The camera head of an indoor robot nods through 110° on the end of its neck, and this plate carries the left bearing of that joint. With the head's axis as datum, the head's bracket offers a flat side in the bearing's inner plane, from 28 to about 10 mm ahead of the axis (to 4 mm ahead from 12 mm above it) and from 11 mm below to 35 mm above it. The bearing measures 8 mm outside and 4 mm in width, and its 9.5 × 0.9 mm flange faces inward. An angle sensor, 8 mm high and 3 mm thick, has to be held 7 mm ahead of the axis, beside a magnet on the neck. With the head jammed, the drive presses on the bearing with 35 N. Five plates a year are needed, removable with hand tools.

The joint sits about 10 mm clear of the bracket, so the plate has to reach out and hold a bearing there under 35 N. That is 1.5 MPa in the seat, easy for laser-sintered PA12, and printing suits an irregular outline at this number. The seat is reamed so that the bearing presses in square.

A thickness of 3 mm takes the bearing's body behind its flange. Round the seat the plate ends in a disc of 16 mm, then broadens over the bracket's whole side, 47 mm high. That spreads the four tapping screws over 26.5 mm of height, against the bearing's pull. Counterbores of 1 mm sink their heads partly.

A pocket 0.7 mm deep in the inner face places the sensor beside the magnet, so it comes off and goes back with the plate without being set again.

CAD program (CadQuery, mm):

```python
"""Left head cheek."""

import cadquery as cq

ANGLE_RING, READER, READER_GAP, READER_SINK = (12, 8, 3), (3, 8, 6), 1, 0.7  # a joint's magnet, and the angle sensor beside its rim
CHEEK_T = 3
PIVOT_BEARING = (8, 4, 9.5, 0.9)
PRESS = 0.05
HEAD_CHEEK_Y = 17.5
BRACKET_X = -28
HEAD_SCREWS = [(-14, 20), (-9, 12), (-14, 4), (-14, -6.5)]
SCREW_D = 2.2

inner = cq.Workplane("XZ", origin=(0, -HEAD_CHEEK_Y, 0))
outer = cq.Workplane("XZ", origin=(0, -HEAD_CHEEK_Y - CHEEK_T, 0))

# The plate, with a round boss about the pivot
cheek = (
    inner.polyline([(BRACKET_X, -12), (-4, -10.5), (5, -6), (2, 7.5), (-3, 11), (-3.5, 31), (BRACKET_X, 35)])
    .close()
    .extrude(CHEEK_T)
    .edges("|Y")
    .edges(cq.selectors.BoxSelector((-5, -21, -11), (-3, -17, -10)))
    .fillet(6)
    .edges("|Y")
    .edges(cq.selectors.BoxSelector((-4, -21, 10), (-2, -17, 32)))
    .fillet(3)
    .union(inner.circle(8).extrude(CHEEK_T))
)

# Bearing seat, with a lead-in at its mouth
cheek = (
    cheek.copyWorkplane(outer)
    .hole(PIVOT_BEARING[0] - PRESS)
    .faces(">Y")
    .edges(cq.selectors.NearestToPointSelector((0, -HEAD_CHEEK_Y, 0)))
    .chamfer(0.3 + PRESS / 2)
)

# Screw holes, counterbored from outside
cheek = (
    cheek.copyWorkplane(outer)
    .pushPoints(HEAD_SCREWS)
    .cboreHole(SCREW_D + 0.3, 1.9 * SCREW_D + 0.5, 1)
)

# Pocket for the angle sensor
cheek = cheek.cut(
    inner.center(-(ANGLE_RING[0] / 2 + READER_GAP + READER[0] / 2), 0)
    .rect(READER[0] + 0.2, READER[1] + 0.2)
    .extrude(READER_SINK)
)

result = cheek
```
